A robot's power and signal wires leave a joint through a window in an aluminium casting. This part must keep them off the metal and hold them still.

- The window is a slot 24 mm wide with 34 mm between its end centres, and 41 mm deep from the port's face.
- One end centre lies on the port's axis. There the wires arrive from the next joint, which twists them one turn each way.
- At the other end they turn off toward a circuit board, through an opening in the casting that reaches from the window's floor to 13 mm above it.
- The wires are two AWG12 and a thin twisted pair. They must be tied down at the far end centre with an ordinary cable tie.
- The next joint's flange closes the window at the port's face.
- It must go in without tools. 1,000 a year.

An open tub that drops into the slot does the job, and the flange above keeps it there. So it needs no screws or clips. But PA6 grows by about 0.6% as it takes up moisture from the air. A tub 40.9 mm high, with 0.1 mm of play under that flange when dry, would grow by 0.25 mm and stand 0.15 mm proud of the port's face. One as long as the slot, 58 mm, would grow by 0.35 mm and jam. So the liner is 40.4 mm high, and its mouth is 23.4 mm wide and 57.4 mm long. That gives it 0.6 mm of play each way when dry. Moist, it still has 0.35 mm in height and 0.25 mm in length.

PA6 is tough and kind to wire insulation, and at this volume the shape is worth a mould. The walls are 1.3 mm. The outside tapers by 0.6° from 23.4 mm at the mouth, which helps it out of the mould and into the casting.

The wires lie on a bed 2.8 mm above the window's floor. A hollow 1.5 mm deep under it gives the tie room to pass, through two 2.8 mm holes 8 mm apart. The bed runs on 3 mm beyond the tie. There the end wall is cut away up to 11.5 mm, so that the wires can turn off to the board. The cut's edge leans 5°, so the mould's halves shut on a slope.

The model, in build123d:

```python
"""Large window liner. Keeps the twisting bus off the casting, and is shut in by the next joint's flange. The bus is tied to its bed, and lies still from there on"""

from dataclasses import dataclass
from types import SimpleNamespace as Sizes
from build123d import *

SHOULDER_OFFSET = 197
SHIM = 0.2
PITCH = {2: 0.4, 2.5: 0.45, 3: 0.5, 4: 0.7, 5: 0.8, 6: 1, 8: 1.25}
BIG = Sizes(name="Large", neck=76, flange=73, thick=9, gap=8, circle=65.5, m=6, n=12, twist=10, screw=20, washer=(11, 1.6), grams=7, eye=12.2, lock=(4, 10, 3.8))
ARM_CORE = Sizes(
    name="Arm", bearing=(25, 37, 7), code="6805", race=14.4, seal=(25, 32, 4), tail=(15, 21, 4), tail_code="6702", spring=(30, 36.5, 1.5), newtons=60, spring_kind="wave spring washer",
    keeper=Sizes(bore=17, r=27, thick=2.66, screws=(22, 3, 8), lip=1.2, clip=(23.9, 1.2)),
    nose=11, bore=8, clip=(21, 1.2), key=(3, 10, 1.8), drive_pin=(3, 12), tube=7.5, tube_bore=6, tube_flange=(16, 2), tube_sink=5.5, tube_screws=(12, 3, 8),
    floor=5.5, disc=(25.5, 3.5), pilot=21, boss=13.8, clutch=(3, 1.21, 0.8), tongue=(18, 5.5), star=(26.5, 36, 1.52), tooth=7, preload=1.9, preload_screws=(17.5, 3, 8),
    pin=(34, 6, 3.5), solenoid=(19, 14, 10), nut=(12, 2), lift=15, dowel=(5, 24), magnet=(13, 20), encoder=(70, 40), encoder_holes=[(29, 14), (29, -14), (-29, -14)])
WRIST_CORE = Sizes(
    name="Wrist", bearing=(15, 24, 5), code="6802", race=8.95, seal=(15, 21, 3), tail=(10, 15, 4), tail_code="6700", spring=(19, 23.5, 1), newtons=100, keeper=None,
    spring_kind="nested wave spring, three turns of wire 0.24 thick, three waves,",
    nose=7, bore=5.5, clip=(13.4, 1), key=(2, 6, 0.8), drive_pin=(2, 8), tube=5, tube_bore=3.75, tube_flange=(10, 1.5), tube_sink=4, tube_screws=(7.6, 2, 5),
    floor=4.5, disc=(18, 2.5), pilot=14.2, boss=9.5, clutch=(2, 0.91, 0.5), tongue=(12, 4), star=(19, 26, 0.91), tooth=5, preload=1.52, preload_screws=(12, 2, 6),
    pin=(24, 5, 3), solenoid=(13, 14, 8), nut=(10, 2), lift=12, dowel=(3, 20), magnet=(9, 15), encoder=(54, 30), encoder_holes=[(22, 10), (22, -10), (-22, -10)])
SUPPORT = 3.04
BOARD = 1.6
BOARD_LIFT = 15
SPACER = 3
LIP = 1.5
READ_GAP = 1.5
LARGE_END = Sizes(name="Large", coupling=BIG, roller=(80, 120, 16), grams=(402, 298), retainer=8, seal=(90, 104, 6), cord=1.5,
                  retainer_screws=(66, 5, 16, 8), flange_screws=(31, 8, 25, 8))
DRAFT = 1.5
LARGE_SHELL = Sizes(name="Large", r=77, bore=72, port=109, rim=66, top=105, edge=6, lip=3, ribs=8, rear=39, stator=52, sleeve=57,
                    posts=(65, 4, 4, 15), rear_screws=(58, 4, 12), window=(24, 34, 59), hub=24, web=4, corner=3, way=(54, 22), leads=16)
LINER = Sizes(wall=1.3, bed=2.8, draft=0.6, play=0.6, past=3, lean=5)  # in a port's window; play: in height, width and length, as PA6 grows in moist air; bed: where the wires lie; past: how far it runs on beyond the tie
TIE_HOLE = 2.8
TIE_SPAN = 8
LARGE_SHELL.board = Sizes(onward="port", fuse=None, row=-38, cooled=True, notches=(57, 52), ties=(-39, 46),
                          sockets=[(-45.5, 27, 270), (-56, -14, 0), (31, 26, 270), (27, -9, 0), (-1.9, -24, 270), (-4, 45, 180), (-20, 36, 90)])
ARM_CORE.encoder_socket, WRIST_CORE.encoder_socket = (-27, 14, 90), (-20.5, 10, 90)
GEAR_32 = Sizes(size=32, kind="high torque cup", ratio=120, rated=178, average=281, peak=459, spline=(55, 14), screws=(50, 5, 25, 16), teeth=40.6, cup=23.8, boss=(26, 6.5), bore=13,
                boss_screws=(20, 8, 25, 8), washer=2.5, grams=(430, 125, 318))
MOTOR_104 = Sizes(stack=26, coil=5.5, gap=36, bore=23.5, rim=2.2, torque=3.6, amps=25, rpm=3600, grams=(505, 260, 330))
COIL_ROOM = 3
ADAPTER = 3


def joint_size(name, shell, end, core, gear, motor, out, hub_seat, cavity, ledge, clutch):
    """One size of joint module, with the heights of its stack. out: output end to port axis; ledge: bore radius and thickness; clutch: the brake's spring, its newtons and its strip."""
    j = Sizes(name=name, housing=f"{name} housing", shell=shell, end=end, coupling=end.coupling, port=end.coupling, core=core, gear=gear, motor=motor,
              out=out, hub_seat=hub_seat, cavity=cavity, ledge=ledge[0], clutch=clutch[0], strip=clutch[1])
    j.z_face = -out - end.coupling.gap - end.coupling.thick
    j.z_roller = -out + end.retainer
    j.z_cup = j.z_roller + hub_seat + SHIM
    j.z_spline = j.z_cup + gear.cup
    j.z_adapter = j.z_spline + gear.spline[1]
    j.z_seat = j.z_adapter + ADAPTER
    j.z_ledge = j.z_seat + ledge[1]
    j.z_shoulder = j.z_adapter + core.seal[2] + 2
    j.z_front = j.z_shoulder + (core.spring[2] if core.keeper else 0)
    j.z_stator = shell.rear - COIL_ROOM - motor.coil - motor.stack
    j.z_back = shell.rear + core.floor - core.bearing[2] - (core.keeper.thick if core.keeper else LIP + core.spring[2])
    j.z_pockets = max(j.z_ledge + 3, j.z_spline + gear.screws[2] + gear.screws[1] - 0.5)
    return j


for core in (ARM_CORE, WRIST_CORE):
    core.z_hub = core.floor + 0.5
    core.z_spring = core.z_hub + core.disc[1]
    core.z_drive_pin = core.z_spring + core.drive_pin[0] / 2 + 1
    core.z_star = core.z_spring + sum(core.clutch)
    core.z_land = core.z_star + core.star[2] + core.clutch[2]
    core.z_support = core.floor + core.lift
    core.z_encoder = core.z_support + SUPPORT + SPACER
    core.z_magnet = core.z_encoder + BOARD + READ_GAP
    core.z_board = core.z_support + SUPPORT + BOARD_LIFT
    core.z_bush = core.z_board + BOARD / 2
LARGE = joint_size("Large", LARGE_SHELL, LARGE_END, ARM_CORE, GEAR_32, MOTOR_104, SHOULDER_OFFSET - LARGE_SHELL.port - BIG.gap, 19, 56, (40, 10), (230, 0.62))


def above(z):
    return Plane.XY.offset(z)


def below(z):
    return Plane((0, 0, z), (1, 0, 0), (0, 0, -1))


@dataclass
class Holes:
    """Like holes in one face; the plane's z points out of the metal. kind: drill, tap or ream; seat: a counterbore's diameter and depth; sink: a countersink's diameter."""
    name: str
    plane: Plane
    at: list
    d: float
    depth: float
    kind: str = "drill"
    through: bool = True
    seat: tuple = None
    fine: float = None
    sink: float = None

    @property
    def pitch(self):
        return self.fine or PITCH[self.d]

    @property
    def core(self):
        """The tap drill's diameter and depth."""
        return round(self.d - self.pitch + 0.001, 2 if self.d < 3 else 1), self.depth + 2 * self.pitch


def drill(*patterns):
    """Cuts hole patterns into the part that is being built."""
    for h in patterns:
        steps = [(h.d, h.depth), *([h.seat] if h.seat else []), *([h.core] if h.kind == "tap" and not h.through else [])]
        with Locations(*[h.plane.location * Pos(x, y) for x, y in h.at]):
            for d, depth in steps:
                Cylinder(d / 2, depth, align=DOWN, mode=Mode.SUBTRACT)
            if h.sink:
                Cone(0, h.sink / 2, h.sink / 2, align=DOWN, mode=Mode.SUBTRACT)


DOWN = (Align.CENTER, Align.CENTER, Align.MAX)


def port_face(j):
    return Plane((j.shell.port - j.port.thick, 0, 0), (0, 0, 1), (1, 0, 0))


def liner_height(j):
    return port_face(j).origin.X - j.shell.window[2] - LINER.play


def liner_plug(j, inset, low):
    """The window's shape with play and draft, from the liner's mouth down."""
    width, rise, _ = j.shell.window
    with BuildPart() as plug:
        with BuildSketch(below(liner_height(j))):
            SlotCenterPoint((rise / 2, 0), (rise, 0), width - LINER.play - 2 * inset)
        extrude(amount=liner_height(j) - low, taper=LINER.draft)
    return plug.part


def liner_notch(j):
    """The way up to the drive board. Its edge leans, for the mould's halves to shut on."""
    width, rise, floor = j.shell.window
    with BuildPart() as notch:
        with BuildSketch():
            with Locations((rise + LINER.past + width, 0)):
                Rectangle(2 * width, 2 * width)
        extrude(amount=j.shell.bore - floor - 1.5, taper=LINER.lean)
    return notch.part


j = LARGE

width, rise, _ = j.shell.window
with BuildPart() as liner:
    add(liner_plug(j, 0, 0))
    add(liner_plug(j, LINER.wall, LINER.bed), mode=Mode.SUBTRACT)
    with BuildSketch():  # room for the tie
        SlotCenterPoint((rise / 2, 0), (rise, 0), width - LINER.play - 2.5 * LINER.wall)
    extrude(amount=LINER.bed - LINER.wall, taper=DRAFT, mode=Mode.SUBTRACT)
    add(liner_notch(j), mode=Mode.SUBTRACT)
    drill(Holes("tie", above(LINER.bed), [(rise, y) for y in (-TIE_SPAN / 2, TIE_SPAN / 2)], TIE_HOLE, LINER.wall))

result = liner.part
```
